Holds a small camera inside a sealed, tilting drum. Datum: the drum's middle, x along its axis, z along the line of sight.
- Drum: 54 mm bore, closed by flat caps at x ±23.3.
- Only the +x cap can carry it: two M3 threads at y ±8.5, z 6. The camera's lead leaves through the middle of that cap, by a mouth 7.2 mm wide.
- Camera: 32 mm square board, front face at z 11.8, M2 screws from behind on a 28 mm square, 2 mm spacers in front. Its lens holder is 14.8 mm square and points to +z.
- A microphone, 8 mm across, hangs down to z 17 at x -19.
- The camera weighs 14 g; knocks reach 5 g.
- The cap, with carrier and camera on it, slides into the drum from the end.
- 200 a year.

The camera looks across the axis but hangs from an end cap, so the part is an L: a plate for the camera and a tab for the cap. One bend in 2 mm 5052 sheet does it, and a milled bracket would gain nothing at a load of 14 g x 5 g = 0.7 N.

The plate lies at z 13.8 to 15.8, directly on the spacers, and 1.2 mm below the microphone. A 16 mm square window lets the lens holder through. The four camera holes are tapped M2 in the sheet, so there are no nuts to lose in the drum.

The plate is 35 mm wide, which covers the 28 mm screw pattern and stays inside the round bore. It stops 0.3 mm short of the far cap. The tab narrows to 25 mm and has a 10 mm round notch about the axis, so the lead passes without touching an edge. Tumbling takes off the laser's burr.

The model, in CadQuery:

```python
"""Camera carrier."""

import cadquery as cq

DRUM_L = 65
END_T = 8.8
END_SUNK = 0.4
END_FACE = DRUM_L / 2 - END_SUNK
END_INNER = END_FACE - END_T
WINDOW_SEAT_Z = 28
CAMERA_PITCH = 28
CAMERA_SPACER = 2
LENS_H = 16
LENS_GAP = 0.2
CAMERA_Z = WINDOW_SEAT_Z - LENS_GAP - LENS_H
CARRIER_Z = CAMERA_Z + CAMERA_SPACER
CARRIER_T, CARRIER_R, CARRIER_HALF, CARRIER_END, CARRIER_NECK, CARRIER_WINDOW = 2, 2, 17.5, -23, 17.2, 16
TAB_HALF, TAB_END, TAB_R, TAB_HOLE, TAB_NOTCH = 12.5, 1.5, 3, (8.5, 6), 10
CLEAR = {2: 2.4, 2.5: 2.9, 3: 3.4, 4: 4.5}

TAB_PLACES = [(side * TAB_HOLE[0], TAB_HOLE[1]) for side in (-1, 1)]

t, r, z = CARRIER_T, CARRIER_R, CARRIER_Z
carrier = (
    cq.Workplane("XZ")
    .moveTo(CARRIER_END, z)
    .lineTo(END_INNER - t - r, z)
    .tangentArcPoint((END_INNER - t, z - r), relative=False)
    .lineTo(END_INNER - t, TAB_END)
    .lineTo(END_INNER, TAB_END)
    .lineTo(END_INNER, z - r)
    .tangentArcPoint((END_INNER - t - r, z + t), relative=False)
    .lineTo(CARRIER_END, z + t)
    .close()
    .extrude(TAB_HALF, both=True)
    .edges("|X")
    .edges("<Z")
    .fillet(TAB_R)
)
notch = cq.Workplane("YZ", origin=(END_INNER, 0, 0)).circle(TAB_NOTCH / 2).extrude(-t)
plate = (
    cq.Workplane("XY", origin=(CARRIER_END, 0, z))
    .box(CARRIER_NECK - CARRIER_END, 2 * CARRIER_HALF, t, centered=(False, True, False))
    .edges("|Z")
    .fillet(2)
)
window = (
    cq.Workplane("XY", origin=(0, 0, z))
    .box(CARRIER_WINDOW, CARRIER_WINDOW, t, centered=(True, True, False))
    .edges("|Z")
    .fillet(1)
)
camera_holes = (
    cq.Workplane("XY", origin=(0, 0, z))
    .rarray(CAMERA_PITCH, CAMERA_PITCH, 2, 2)
    .circle(1)
    .extrude(t)
)
tab_holes = (
    cq.Workplane("YZ", origin=(END_INNER, 0, 0))
    .pushPoints(TAB_PLACES)
    .circle(CLEAR[3] / 2)
    .extrude(-t)
)

result = carrier.cut(notch).union(plate).cut(window).cut(camera_holes).cut(tab_holes)
```
